Please design the spacer that holds a steering servo's plate above the carrier of a forklift's drive wheel. Two are used per truck, 300 a year.

The carrier's top face is the datum. The servo plate's underside lies 72 mm above it, parallel. Both plates have round seats, 32.00 mm across and 3 mm deep, facing each other on one axis. The lower seat has an M12 thread at its centre, the upper one a 13.5 mm through hole. The servo's pinion meshes with a gear ring, and the seats fix their centre distance, so sideways movement at the plate goes straight into the backlash. At peak steering torque the gear pushes the plate sideways with 7.6 kN, shared by the two posts. The place is dry and under a cover.

Stiffness and a repeatable length matter here, so this is a turned bar of S355, blackened. The length is 72 mm plus two seats of 3 mm: 78 mm. At 31.96 mm diameter it has 0.04 mm of play in each seat, enough to assemble by hand and little enough for the gears.

A 13.5 mm hole runs right through, so one long M12 screw clamps plate, post and carrier together and the post needs no threads. Half-millimetre chamfers let the ends enter and sit flat on the seat floors.

With both ends clamped, 3.8 kN over 72 mm bends the post by 3,800 x 36 = 137 N m. On a section modulus of 3,100 mm³ that is about 44 MPa, and the plate shifts about 0.02 mm: 0.011 mm from bending and 0.008 mm from shear, which counts in so short a post.

CAD program (build123d, mm):

```python
"""Servo post. It stands on z = 0, the floor of the lower seat, 3 mm below the carrier's top face."""

from build123d import *

BELOW, ABOVE = (Align.CENTER, Align.CENTER, Align.MAX), (Align.CENTER, Align.CENTER, Align.MIN)
CLEARANCE = {3: 3.4, 4: 4.5, 5: 5.5, 6: 6.6, 8: 9, 10: 11, 12: 13.5, 16: 17.5, 20: 22}  # ISO 273 medium
DRIVE_PLATE_Z, DRIVE_PLATE_T = 310, 40
DRIVE_TOP = DRIVE_PLATE_Z + DRIVE_PLATE_T
SLIP = 0.04
SLEW_H = 35
SLEW_STEP = 2
BED_T = 30
BED_SHIM = 2
SEAT_DEPTH = 3
BED_Z = DRIVE_TOP + BED_SHIM
BED_TOP = BED_Z + BED_T
SLEW_Z = BED_TOP - SEAT_DEPTH
GEAR_W = 30
GEAR_Z = SLEW_Z + SLEW_STEP + SLEW_H
MOTOR_Z = GEAR_Z + GEAR_W
SERVO_PLATE_Z = MOTOR_Z + 8
SERVO_POST_D = 32
SERVO_POST_L = SERVO_PLATE_Z + SEAT_DEPTH - SLEW_Z


def holes(places, d, depth, above=0):
    """Plain holes down from each place."""
    with Locations(*[p * Pos(0, 0, above) for p in places]):
        Cylinder(d / 2, depth + above, align=BELOW, mode=Mode.SUBTRACT)


with BuildPart() as part:
    Cylinder((SERVO_POST_D - SLIP) / 2, SERVO_POST_L, align=ABOVE)
    chamfer(part.edges().filter_by(GeomType.CIRCLE), 0.5)
    holes([Pos(0, 0, SERVO_POST_L)], CLEARANCE[12], SERVO_POST_L)

result = part.part
```
